A small motor and a strain wave reducer drive a robot's forearm through a ground pinion. This piece joins the two and lets us set the tooth play from outside. Lengths run from the motor's seat toward the reducer, along the pinion's axis.

- Motor at 0: pilot 50 mm, four M5 on a 70 mm circle.
- Reducer flange at 61.5 mm: its body of 74 mm reaches back 25.5 mm; twelve M3 on an 84 mm circle.
- Coupling between them: 40 mm round, with a set screw at 18 mm that must be reached.
- Housing: bore 96 mm from 10 to 69.5 mm. Its centre lies 0.4 mm off the pinion's axis, square to the line toward the driven wheel.
- Two M8 threads in the housing point at the bore at 23 mm, 20 mm each side of the axis. They come from the side to which the bore's centre is offset.

Pinion torque peaks at 55 N m. Play is 0.04 mm as built and should become 0.01 mm. Quantity: 1,500 a year.

Play is set by rocking an eccentric. The outside, 95.96 mm, is turned 0.4 mm off the axis of the two pilots. Turning it by 6° moves the pinion 0.4 × sin 6° = 0.04 mm toward the wheel, which takes 2 × tan 20° × 0.04 = 0.03 mm out of the teeth.

The two M8 screws press on a milled flat, 38 mm from the pinion's axis. One pushes, the other locks. At the peak torque one screw carries 55 / 0.020 = 2.8 kN, so the sleeve is steel C45 and not aluminium. Under the flat 10 mm of wall remains.

It is turned from thick tube, 61.5 mm long, and the pilots are bored off centre on the mill: 74 mm for the reducer, 26 mm deep, and 50 mm for the motor. A 56 mm room between them clears the coupling, and a 6 mm hole through the wall reaches its set screw before the sleeve goes into the housing. The finish is blackened.

The model, in FreeCAD:

```python
"""R drive sleeve. z runs along the pinion's axis, from the motor's seat at z = 150 to the reducer's at z = 211.5."""

import math
import FreeCAD as App
import Part
from FreeCAD import Vector


def ring(diameter, count, start=0, at=(0, 0)):
    turns = [math.radians(start + 360 * k / count) for k in range(count)]
    return [(at[0] + diameter / 2 * math.cos(t), at[1] + diameter / 2 * math.sin(t)) for t in turns]


SLIP = 0.04  # a pilot is this much under its bore
PITCH = {3: 0.5, 4: 0.7, 5: 0.8, 6: 1, 8: 1.25, 10: 1.5, 12: 1.75, 16: 2}
ROLL_SERVO_PILOT, ROLL_SERVO_CIRCLE = 50, 70  # 400 W, axis R
R_UNIT_BODY = (74, -25.5)
R_UNIT_INPUT = (34, -31.5)
R_CASE_SCREWS = ring(84, 12)
R_MOTOR_X, R_UNIT_X = 150, 211.5
R_IN_X = R_UNIT_X + R_UNIT_INPUT[1]
R_SLEEVE_D = 96
R_ECCENTRIC = 0.4
R_SLEEVE_FLAT = 38
R_SLEEVE_FLAT_X = 173
R_SLEEVE_LEAD = 0.8
R_KEY_SCREW_X = R_IN_X - 12
R_MOTOR_SCREWS, R_SLEEVE_STEP = ring(ROLL_SERVO_CIRCLE, 4, 45), R_UNIT_X + R_UNIT_BODY[1] - 0.5

UP, DOWN = Vector(0, 0, 1), Vector(0, 0, -1)


def drilled(mouth, way, d, depth, tapped=False):
    """What a drilled hole takes away, from its mouth along the way that the drill goes."""
    pitch = PITCH[d] if tapped else 0
    core = d / 2 - pitch / 2
    drilled_depth = depth + 2 * pitch
    start = mouth - way * 0.2
    hole = Part.makeCylinder(core, drilled_depth + 0.2, start, way)
    hole = hole.fuse(Part.makeCone(core, 0, core * math.tan(math.radians(20)), mouth + way * drilled_depth, way))
    if tapped:
        hole = hole.fuse(Part.makeCylinder(d / 2, depth + 0.2, start, way))
    return hole.removeSplitter()


throw = R_ECCENTRIC
sleeve = Part.makeCylinder((R_SLEEVE_D - SLIP) / 2, R_UNIT_X - R_MOTOR_X, Vector(0, throw, R_MOTOR_X))

# reducer pilot
sleeve = sleeve.cut(Part.makeCylinder(R_UNIT_BODY[0] / 2, R_UNIT_X - R_SLEEVE_STEP + 1, Vector(0, 0, R_SLEEVE_STEP), UP))
# room for the coupling
sleeve = sleeve.cut(Part.makeCylinder(56 / 2, R_SLEEVE_STEP - R_MOTOR_X - 6 + 0.2, Vector(0, 0, R_MOTOR_X + 6), UP))
# motor pilot
sleeve = sleeve.cut(Part.makeCylinder(ROLL_SERVO_PILOT / 2, 7 + 1, Vector(0, 0, R_MOTOR_X + 7), DOWN))

# a lead-in on each standing edge, outside and in both pilots
ends = [e for e in sleeve.Edges if min(abs(e.CenterOfMass.z - z) for z in (R_MOTOR_X, R_UNIT_X)) < 1e-3]
sleeve = sleeve.makeChamfer(R_SLEEVE_LEAD, ends)

# reducer screws
cuts = [drilled(Vector(x, y, R_UNIT_X), DOWN, 3, 9, True) for x, y in R_CASE_SCREWS]
# motor screws
cuts += [drilled(Vector(x, y, R_MOTOR_X), UP, 5, 11, True) for x, y in R_MOTOR_SCREWS]
# flat
cuts.append(Part.makeBox(72, 11, 9, Vector(-36, R_SLEEVE_FLAT, R_SLEEVE_FLAT_X - 4.5)))
# way to the coupling's screw
cuts.append(drilled(Vector(R_SLEEVE_D / 2, 0, R_KEY_SCREW_X), Vector(-1, 0, 0), 6, 22))

for cut in cuts:
    sleeve = sleeve.cut(cut)

result = sleeve.removeSplitter()
Part.show(result)
```
